- Closes a worm gearbox and holds the upper ends of its shafts. 60,000 a year.
- Datum: output axis x = y = 0; z from the glass. The gear case ends at z = 37.
- Output shaft: bronze bush, 10 mm across and 7 mm long, from z = 35.6. Up to 70 N sideways, from the 2.4 N m peak and the robot's weight.
- Gear pin: 4 mm, at x = 19.1, y = 23.1, its end at z = 43. The wheel on it is 36.4 mm across and reaches z = 40.5, but its upper side is hollow within a 14 mm radius, where its hub ends at z = 38.5.
- Motor and worm on one axis along y, at x = 39.5, z = 37: can 27.7 mm across, from y = 2.5 toward -y; ball bearing 7 mm across and 3 mm wide, from y = 33.5, with 41 N of thrust both ways. On the can's face sits a plate 1.21 mm thick and 27 mm wide, round-topped, which reaches z = 50.5; its screw heads end at y = 5.8. The worm's tail ends at y = 38.1.
- Screws of 2.9 mm at 30.4 mm radius (120°, 233°, 307°) and at x = 50, y = 14.
- A tank floor lies above at z = 45.1, arched at 16.6 mm radius round the motor.
- Greased inside.

Two shafts and a bearing must stay in line with seats in another part, so stiffness and location come first. I mould the lid in PA6-GF30, with 2 mm walls and a flat top at z = 44.6.

At each screw a peg, 5.1 mm across and 1.4 mm long, drops into the case. The pegs locate the lid; the screws only clamp it.

The bush sits in a 14 mm boss and ends against the roof. The gear pin's boss reaches down into the wheel's hollow, so the pin is held well past the wheel's upper face.

The parting plane runs through the motor's axis. Each half therefore holds half the worm's bearing, with a shoulder on both sides of its outer ring for the thrust. The seat's mouth is flared so that the ring finds its way in.

A 2 mm hump closes on the motor's can and stays within the arch above. A grid of ribs 0.3 mm high crosses the top and still clears the tank by 0.2 mm.

The part in FreeCAD (millimetres):

```python
"""Gear lid."""

import math
import FreeCAD as App
import Part
from FreeCAD import Vector

THIN = 2
DRAFT = 0.7
CLEAR = 3.2
SPUR_M = 1.25
PINION_N = 11
GEAR_N = 37
WORM_M = 1
WORM_D = 6.4
WORM_N = 34
LEAD_ANGLE = math.degrees(math.asin(WORM_M / WORM_D))  # 9 degrees
AXIAL_M = WORM_M / math.cos(math.radians(LEAD_ANGLE))
WORM_WHEEL_D = WORM_N * AXIAL_M
MOTOR_X = 39.5
MOTOR_Z = 37
MOTOR_FACE = 2.5
MOTOR_D = 27.7
IDLER_X = MOTOR_X - (WORM_D + WORM_WHEEL_D) / 2
IDLER_Y = math.sqrt((SPUR_M * (PINION_N + GEAR_N) / 2) ** 2 - IDLER_X**2)
WORM_Y = 5.5
JOURNAL_Y = 33.5
JOURNAL_L = 3
BEARING_D = 7
PLATE_T = 1.21
WORM_TAIL = 1.6
WORM_WHEEL_TOP = 40.5
PIN_D = 4
PIN_L = 20
PIN_Z = 23
LID_TOP, LUG_T, CRADLE_Y = 44.6, 2.5, -19
TOP_BUSH_D = 10
TOP_BUSH_Z = 35.6
TOP_BUSH_L = 7
CASE_BOSS_R, CASE_BOSS_ANGLES, CASE_BOSS_D, WORM_BOSS, DOWEL_D, DOWEL_L = 30.4, (120, 233, 307), 7.4, (50, 14), 5.1, 1.4


def lean(height, angle=DRAFT):
    return abs(height) * math.tan(math.radians(angle))


def polar(r, angle):
    return r * math.cos(math.radians(angle)), r * math.sin(math.radians(angle))


def rounded(corners, z, inset=0):
    """A wire at height z through counter-clockwise (x, y, corner radius), moved in by inset."""
    corners = [(*c, 0)[:3] for c in corners]
    paths = []
    for a, (x, y, r), b in zip(corners[-1:] + corners[:-1], corners, corners[1:] + corners[:1]):
        u = Vector(x - a[0], y - a[1], 0).normalize()
        v = Vector(b[0] - x, b[1] - y, 0).normalize()
        inward = Vector(-u.y - v.y, u.x + v.x, 0) * (1 / (1 + u.dot(v)))
        p = Vector(x, y, z) + inward * inset
        if r:
            r -= inset
            t = r * math.tan(u.getAngle(v) / 2)
            centre = p + inward * r
            paths.append([p - u * t, centre - inward * (r / inward.Length), p + v * t])
        else:
            paths.append([p])
    edges = []
    for path, following in zip(paths, paths[1:] + paths[:1]):
        if len(path) == 3:
            edges.append(Part.Arc(*path).toShape())
        if path[-1].distanceToPoint(following[0]) > 1e-6:
            edges.append(Part.LineSegment(path[-1], following[0]).toShape())
    return Part.Wire(edges)


def drafted(corners, root, tip, angle=DRAFT):
    """A plan as a solid that narrows from z = root to z = tip."""
    return Part.makeLoft([rounded(corners, root), rounded(corners, tip, lean(tip - root, angle))], True, True)


def slot(a, b, width):
    """The plan of a lug from a, with its round end about b."""
    r = width / 2
    length = math.hypot(b[0] - a[0], b[1] - a[1])
    ux, uy = r * (b[0] - a[0]) / length, r * (b[1] - a[1]) / length
    return [(a[0] + uy, a[1] - ux), (b[0] + ux + uy, b[1] + uy - ux, r), (b[0] + ux - uy, b[1] + uy + ux, r), (a[0] - uy, a[1] + ux)]


def oblong(x, y, w, h, r=0):
    return [(x + i * w / 2, y + j * h / 2, r) for i, j in ((-1, -1), (1, -1), (1, 1), (-1, 1))]


def post(x, y, d, root, tip, angle=DRAFT):
    """A round boss or core pin, d across at its tip."""
    base, axis = Vector(x, y, root), Vector(0, 0, math.copysign(1, tip - root))
    if angle:
        return Part.makeCone(d / 2 + lean(tip - root, angle), d / 2, abs(tip - root), base, axis)
    return Part.makeCylinder(d / 2, abs(tip - root), base, axis)


def disc(x, y, d, root, tip):
    """A drafted disc, d across at its root."""
    return post(x, y, d - 2 * lean(tip - root), root, tip)


def bore(x, y, d, z0, z1):
    return post(x, y, d, z0, z1, 0)


def lead_in(x, y, d, mouth, end, c=0.4):
    """The chamfer at the mouth of a bore that runs toward z = end."""
    return post(x, y, d - 0.2, mouth, mouth + math.copysign(c + 0.1, end - mouth), 45)


def seat(x, y, d, mouth, end, c=0.4):
    """A plain bore with its lead-in."""
    return bore(x, y, d, mouth, end).fuse(lead_in(x, y, d, mouth, end, c))


def peg(x, y, d, root, tip, c=0.4, angle=0):
    """A spigot with a chamfered tip."""
    neck = tip - math.copysign(c, tip - root)
    return post(x, y, d, root, neck, angle).fuse(post(x, y, d - 2 * c, neck, tip, 45))


def rib(x, y, w, h, root, tip, turn=0):
    """A drafted block, w x h at its tip, turned about the z axis."""
    more = 2 * lean(tip - root)
    return drafted(oblong(x, y, w + more, h + more), root, tip).rotated(Vector(0, 0, 0), Vector(0, 0, 1), turn)


def rod_y(x, z, d, y0, y1):
    base, axis = Vector(x, y0, z), Vector(0, 1, 0)
    return Part.makeCylinder(d / 2, y1 - y0, base, axis).rotated(base, axis, 90)


CASE_MOUNTS = [polar(CASE_BOSS_R, a) for a in CASE_BOSS_ANGLES]


def gear_room(wall, root, tip):
    """The gear case's room, or with a wall its outside: output gear, worm wheel, worm and motor bay."""
    bay, way_, back, front = MOTOR_X + MOTOR_D / 2 + 0.35 + wall, MOTOR_X + WORM_D / 2 + 1.9 + wall, CRADLE_Y + THIN - wall, WORM_Y + 0.6 + wall
    end, r = JOURNAL_Y + JOURNAL_L + WORM_TAIL + 0.4 + wall if wall else JOURNAL_Y - THIN, 0.6 + wall
    room = drafted([(10, back), (bay, back, r), (bay, front, r), (way_, front), (way_, end, r + 1.5), (IDLER_X, end), (10, 10)], root, tip)
    return room.fuse([
        disc(0, 0, SPUR_M * GEAR_N + 3.8 + 2 * wall, root, tip),
        disc(IDLER_X, IDLER_Y, WORM_WHEEL_D + 3.8 + 2 * wall, root, tip),
    ]).removeSplitter()


def screw_lugs(root, tip):
    """The four screw lugs."""
    x, y = WORM_BOSS
    lugs = [disc(*at, CASE_BOSS_D, root, tip) for at in CASE_MOUNTS]
    lugs += [drafted(slot(polar(CASE_BOSS_R - 8, a), polar(CASE_BOSS_R, a), 5.6), root, tip) for a in CASE_BOSS_ANGLES]
    return lugs + [drafted(slot((x - 6, y - 6), (x, y), CASE_BOSS_D), root, tip)]


def worm_bearing_seat(way):
    """The lower (-1) or upper (1) half of the 683's seat: a shoulder on each side of the outer ring takes the worm's thrust, and the mouth is flared."""
    mid, end = JOURNAL_Y + JOURNAL_L / 2, JOURNAL_Y + JOURNAL_L + WORM_TAIL + 0.4
    return [rod_y(MOTOR_X, MOTOR_Z, BEARING_D, JOURNAL_Y - 0.05, JOURNAL_Y + JOURNAL_L + 0.05),
            rod_y(MOTOR_X, MOTOR_Z, BEARING_D - 1.6, JOURNAL_Y - THIN - 1, end),
            drafted(oblong(MOTOR_X, mid, BEARING_D + 0.6, JOURNAL_L + 0.7), MOTOR_Z, MOTOR_Z + 0.7 * way, 30)]


def bearing_core(root, tip):
    """Cores out the block round the seat."""
    return rib(MOTOR_X + 0.6, JOURNAL_Y + 2.4, 4.4, 4.4, root, tip)


roof = LID_TOP - THIN
hump = rod_y(MOTOR_X, MOTOR_Z, MOTOR_D + 4.1, -30, 20).common(
    drafted(oblong(MOTOR_X, (CRADLE_Y + WORM_Y + 0.4) / 2, 40, WORM_Y + 0.2 - CRADLE_Y), LID_TOP - 1, 60))
lid = gear_room(THIN, MOTOR_Z, LID_TOP).fuse(screw_lugs(MOTOR_Z, MOTOR_Z + LUG_T) + [hump]).removeSplitter()
lid = lid.cut(gear_room(0, MOTOR_Z, roof))
# The hump closes on the motor's can
can = rod_y(MOTOR_X, MOTOR_Z, MOTOR_D, -40, 20).common(
    drafted(oblong(MOTOR_X, (MOTOR_FACE + PLATE_T - 29.7) / 2, 40, MOTOR_FACE + PLATE_T + 30.3), MOTOR_Z - 1, 60))
lid = lid.cut(can)
lid = lid.cut(worm_bearing_seat(1) + [bearing_core(LID_TOP, roof)])
posts = [post(0, 0, TOP_BUSH_D + 4, roof, TOP_BUSH_Z), post(IDLER_X, IDLER_Y, PIN_D + 4, roof, WORM_WHEEL_TOP - 1.8)]
pegs = [peg(x, y, DOWEL_D, MOTOR_Z, MOTOR_Z - DOWEL_L, 0.3) for x, y in CASE_MOUNTS + [WORM_BOSS]]
lid = lid.fuse(posts + pegs).removeSplitter()
lid = lid.cut([seat(0, 0, TOP_BUSH_D, TOP_BUSH_Z, TOP_BUSH_Z + TOP_BUSH_L),
               seat(IDLER_X, IDLER_Y, PIN_D - 0.02, WORM_WHEEL_TOP - 1.8, PIN_Z + PIN_L + 0.1, 0.5)])
lid = lid.cut([bore(x, y, CLEAR, MOTOR_Z - 2, LID_TOP) for x, y in CASE_MOUNTS + [WORM_BOSS]])
# Shallow ribs cross the lid round a boss over the output shaft
grid = [rib(k * 9, 0, 1.1, 2 * math.sqrt(22**2 - (k * 9) ** 2), roof + 1, LID_TOP + 0.3, turn) for k in (-2, -1, 0, 1, 2) for turn in (0, 90)]
lid = lid.fuse(grid + [post(0, 0, 13, roof + 1, LID_TOP + 0.3)]).removeSplitter()

result = lid
Part.show(result)
```
